- Left half of a small drone's body, meeting its mirror half on the centre plane. Datum: x forward, y left, z up.
- Hull, as x/half width/top/bottom, exponent 2.4 (nose 2): -700/10/120/97, -630/15/120/91, -550/22/120/83, -470/31/123/73, -390/45/127/61, -295/66/133/49, -195/84/136/40, -100/89/138/34, 0/81/136/32, 80/66/133/33, 147/51/128/39, 205/37/120/52, 235/28/115/62, 264/17/107/73. Ends: -684, 256.
- Top openings: x 12 to 153, half width 48, corners 18/47; -238 to -62, half width 75, corners 58/24; fin -636 to -560, half width 5.5.
- Belly: 80 mm circle, x -140.
- Wing fittings, rising 5.4° outward, heights at y 82: 16.6 mm at x -55, z 102; 4 at -150, 96.5; 10 at -100, 99.5.
- Antenna spigot 12 mm: x -425, y 24, leaning 32°.
- Widest line: 8 mm button, x -238; 12 mm air outlets, -289, -305, -321.
- Chin air inlet 12 mm, x 240; fin screw, x -630, z 112; seam fittings 7 mm at x -34, 6 mm at -430.
- Landing: 390 N on the floor at y 28.
- Outdoors. 500 a year.

The body is a large, thin, doubly curved skin, wanted 500 times a year. I form it from 2 mm ABS sheet in a hollow tool, which gives the outer face its true shape, then rout and drill the openings and paint it. The wall is counted as 1 mm, since sheet thins as it draws: the half's skin has about twice the area of the tool's mouth. At the widest section 230 mm of skin comes from a 104 mm mouth, which leaves 0.9 mm on average there.

The heights fall by 4% of the distance from the centre plane, so the top and bottom are drafted and the half leaves its tool. The edge stops 0.08 mm short of the centre plane, leaving a 0.16 mm seam.

Holes get only the room their fittings need: 17 mm for the 16.6 mm wing collar, 4.2 for the peg, 10.5 for the plug and 12.2 for the antenna's spigot. The wing's holes follow its 5.4° axis, so that nothing binds. A 3.5 mm hole lets a key reach the fin's screw.

The wall has no ribs or bosses. The 390 N landing load must therefore enter along a member shaped to the floor, not at a point.

The part in build123d (millimetres):

```python
"""Shell left."""

import math
from bisect import bisect
from functools import cache
from build123d import *

LEFT = 1
BOND = 0.1  # glue line
LOW = (Align.CENTER, Align.CENTER, Align.MIN)
BODY = [(-700, 10, 120, 97), (-630, 15, 120, 91), (-550, 22, 120, 83), (-470, 31, 123, 73), (-390, 45, 127, 61), (-295, 66, 133, 49), (-195, 84, 136, 40), (-100, 89, 138, 34),
        (0, 81, 136, 32), (80, 66, 133, 33), (147, 51, 128, 39), (205, 37, 120, 52), (235, 28, 115, 62), (264, 17, 107, 73)]  # x, half width, top, bottom
NOSE_X, CONE_X = 256, -684  # ends of the shells
FULLNESS, LEAN = 2.4, 0.04  # of the section; draft from the centre seam
WALL = 1
SEAM = 0.16
FRONT_HATCH = (12, 153, 48, 18, 47)  # rear end, front end, half width, rear and front corner radius
REAR_HATCH = (-238, -62, 75, 58, 24)
WELL_X = -140
WELL_D = 80
INLET_X, INLET_ANGLE, OUTLET_XS, VENT_D = 240, 138, (-289, -305, -321), 12  # air enters under the chin, passes motor, controller and radio, and leaves on the left
BLANK_X = -430
BLANK_D = 6
STREAMER_X, STREAMER_D = -34, 7  # seat for the ground streamer's pin, between the hatches
FIN_SLOT = (-636, -560, 5.5)
ROOT_Y = 82
ROOT_Z = 102
DIHEDRAL = 5.4
INCIDENCE = 3.5
SPAR_X = -55
SPAR_Z = 3.6
COLLAR_D = 16.6  # between root rib and socket: the wing's end stop
PEG_X = -150
PEG_D = 4
PLUG_X = -100
PLUG_D = 10
FIN_SPAR_X = -630
FIN_SCREW_Z = 112
BUTTON_X = -238
BUTTON_D = 8
ANTENNA_AT = (-425, 24)
ANTENNA_TILT = 32
PLINTH_SPIGOT = 12


def through(rows, x):
    """A table's row at x, on curves that pass through its rows and never overshoot them."""
    k = min(max(bisect([r[0] for r in rows], x) - 1, 0), len(rows) - 2)
    rate = lambda i: [(b - a) / (rows[i + 1][0] - rows[i][0]) for a, b in zip(rows[i][1:], rows[i + 1][1:])]
    slope = lambda i: rate(0) if i == 0 else rate(i - 1) if i == len(rows) - 1 else [2 * p * q / (p + q) if p * q > 0 else 0 for p, q in zip(rate(i - 1), rate(i))]
    h = rows[k + 1][0] - rows[k][0]
    t = (x - rows[k][0]) / h
    return [(1 + 2 * t) * (1 - t) ** 2 * a + t * (1 - t) ** 2 * h * p + t * t * (3 - 2 * t) * b + t * t * (t - 1) * h * q for a, b, p, q in zip(rows[k][1:], rows[k + 1][1:], slope(k), slope(k + 1))]


def steps(a, b, count):
    return [a + (b - a) * k / count for k in range(count + 1)]


def curve(points):
    return Edge.make_spline(points, parameters=list(range(len(points))))


def closed(edge, *corners):
    """A curve closed by straight lines through the corners."""
    way = [edge @ 1, *corners, edge @ 0]
    return Wire([edge, *(Edge.make_line(a, b) for a, b in zip(way, way[1:]))])


def oval(angle, fullness):
    c, s = math.cos(angle), math.sin(angle)
    r = (abs(c) ** fullness + abs(s) ** fullness) ** (-1 / fullness)
    return r * c, r * s


def slab(x=(-999, 999), y=(-999, 999), z=(-999, 999)):
    (x0, x1), (y0, y1), (z0, z1) = sorted(x), sorted(y), sorted(z)
    return Solid.make_box(x1 - x0, y1 - y0, z1 - z0, Plane((x0, y0, z0)))


def at(origin, z=(0, 0, 1), x=None):
    """A place with its z axis, and its x axis as near to x as can be."""
    z = Vector(z).normalized()
    x = Vector(x or ((1, 0, 0) if abs(z.X) < 0.9 else (0, 1, 0)))
    return Location(Plane(Vector(origin), x_dir=x - z * x.dot(z), z_dir=z))


def point(place, x=0, y=0, z=0):
    return (place * Pos(x, y, z)).position


def way(place, x=0, y=0, z=0):
    return point(place, x, y, z) - place.position


def skin_point(x, angle, inset=0.0):
    """The body's left side at x, from the top seam (angle 0) to the bottom one, inset under the skin."""
    def on(x, angle):
        width, top, bottom = through(BODY, x)
        high, wide = oval(angle, 2 + (FULLNESS - 2) * min(1, (NOSE_X + 10 - x) / 80))
        return Vector(x, width * wide, (top + bottom) / 2 + ((top - bottom) / 2 - LEAN * width * wide) * high)
    normal = (on(x, angle + 0.01) - on(x, angle - 0.01)).cross(on(x + 2, angle) - on(x - 2, angle)).normalized()
    p = on(x, angle) + Vector(0, normal.Y, normal.Z) * (inset / (1 - normal.X ** 2))
    return Vector(x, 0, p.Z) if abs(math.sin(angle)) < 1e-6 else p


def body_line(x, inset, side=LEFT, count=14):
    return [Vector(x, side * p.Y, p.Z) for p in (skin_point(x, a, inset) for a in steps(0, math.pi, count))]


def skin_near(x, test, inset=0.0, low=0.0, high=math.pi * 0.7):
    """The point of the body's left side at x, between two angles, where test turns true."""
    for _ in range(24):
        middle = (low + high) / 2
        low, high = (low, middle) if test(skin_point(x, middle, inset)) else (middle, high)
    return skin_point(x, low, inset)


STATIONS = steps(BODY[0][0] + 8, BODY[-1][0], 36)


@cache
def half_body(inset, skirt):
    """The body's left half, carried on past the seam by a drafted skirt."""
    def section(x):
        line = body_line(x, inset)
        return closed(curve(line), line[-1] + Vector(0, -skirt, -skirt / 10), line[0] + Vector(0, -skirt, skirt / 10))
    return Solid.make_loft([section(x) for x in STATIONS])


def hatch_plan(hatch, grow=0.0):
    rear, front, half, rear_r, front_r = hatch
    with BuildSketch(mode=Mode.PRIVATE) as plan:
        with Locations(((rear + front) / 2, 0)):
            Rectangle(front - rear + 2 * grow, 2 * (half + grow))
        fillet(plan.vertices().group_by(Axis.X)[0], rear_r + grow)
        fillet(plan.vertices().group_by(Axis.X)[-1], front_r + grow)
    return plan.sketch.face()


def hatch_prism(hatch, grow=0.0):
    return Solid.extrude(Pos(0, 0, 96) * hatch_plan(hatch, grow), (0, 0, 50))


WING_AT = Pos(0, ROOT_Y, ROOT_Z) * Rot(DIHEDRAL, 0, 0) * Rot(0, -INCIDENCE, 0)
SPAN = way(WING_AT, y=1)


def antenna_place():
    tilt = math.radians(ANTENNA_TILT)
    return at(skin_near(ANTENNA_AT[0], lambda p: p.Y > ANTENNA_AT[1]), (0, math.sin(tilt), math.cos(tilt)))


def skin_place(x, angle):
    """On the body's left side, with z square to the skin."""
    along, around = skin_point(x + 5, angle) - skin_point(x - 5, angle), skin_point(x, angle + 0.05) - skin_point(x, angle - 0.05)
    return at(skin_point(x, angle), along.cross(around))


def button_place():
    return skin_place(BUTTON_X, math.pi / 2)


def fin_screw_place(y):
    return at((FIN_SPAR_X, y, FIN_SCREW_Z), (0, 1, 0))


def shell_holes():
    """Joiner, peg, wing plug, antenna and air inlet, as in the left shell: place and diameter."""
    return [*((at(point(WING_AT, x, 0, SPAR_Z), SPAN), d) for x, d in ((SPAR_X, math.ceil(COLLAR_D)), (PEG_X, PEG_D + 0.2), (PLUG_X, PLUG_D + 0.5))),
            (antenna_place(), PLINTH_SPIGOT + 0.2), (skin_place(INLET_X, math.radians(INLET_ANGLE)), VENT_D)]


def left_holes():
    """Safety button, air outlets and the way to the fin's set screw"""
    return [(button_place(), BUTTON_D + 2 * BOND), *((skin_place(x, math.pi / 2), VENT_D) for x in OUTLET_XS),
            (fin_screw_place(skin_near(FIN_SPAR_X, lambda p: p.Z < FIN_SCREW_Z).Y), 3.5)]


def seam_holes():
    """The streamer's seat and the blanking plug: x and diameter."""
    return [(STREAMER_X, STREAMER_D + 2 * BOND), (BLANK_X, BLANK_D)]


def fin_slot():
    with BuildSketch(mode=Mode.PRIVATE) as plan:
        with Locations(((FIN_SLOT[0] + FIN_SLOT[1]) / 2, 0)):
            RectangleRounded(FIN_SLOT[1] - FIN_SLOT[0], 2 * FIN_SLOT[2], 3.5)
    return plan.sketch.face()


@cache
def half_shell():
    with BuildPart() as shell:
        add(half_body(0, 4))
        add(half_body(WALL, 5), mode=Mode.SUBTRACT)
        add(slab((CONE_X, NOSE_X), (SEAM / 2, 999)), mode=Mode.INTERSECT)
        add([hatch_prism(FRONT_HATCH), hatch_prism(REAR_HATCH)], mode=Mode.SUBTRACT)
        with BuildSketch(Plane.XY.offset(112)):
            add(fin_slot())
            for x, d in seam_holes():
                with Locations((x, 0)):
                    Circle(d / 2)
        extrude(amount=40, mode=Mode.SUBTRACT)
        with Locations((WELL_X, 0, 0)):
            Cylinder(WELL_D / 2, 60, align=LOW, mode=Mode.SUBTRACT)
        for place, d in shell_holes():
            with Locations(place):
                Cylinder(d / 2, 24, mode=Mode.SUBTRACT)
    return shell.part


with BuildPart() as shell:
    add(half_shell())
    for place, d in left_holes():
        with Locations(place):
            Cylinder(d / 2, 10, mode=Mode.SUBTRACT)

result = shell.part
```
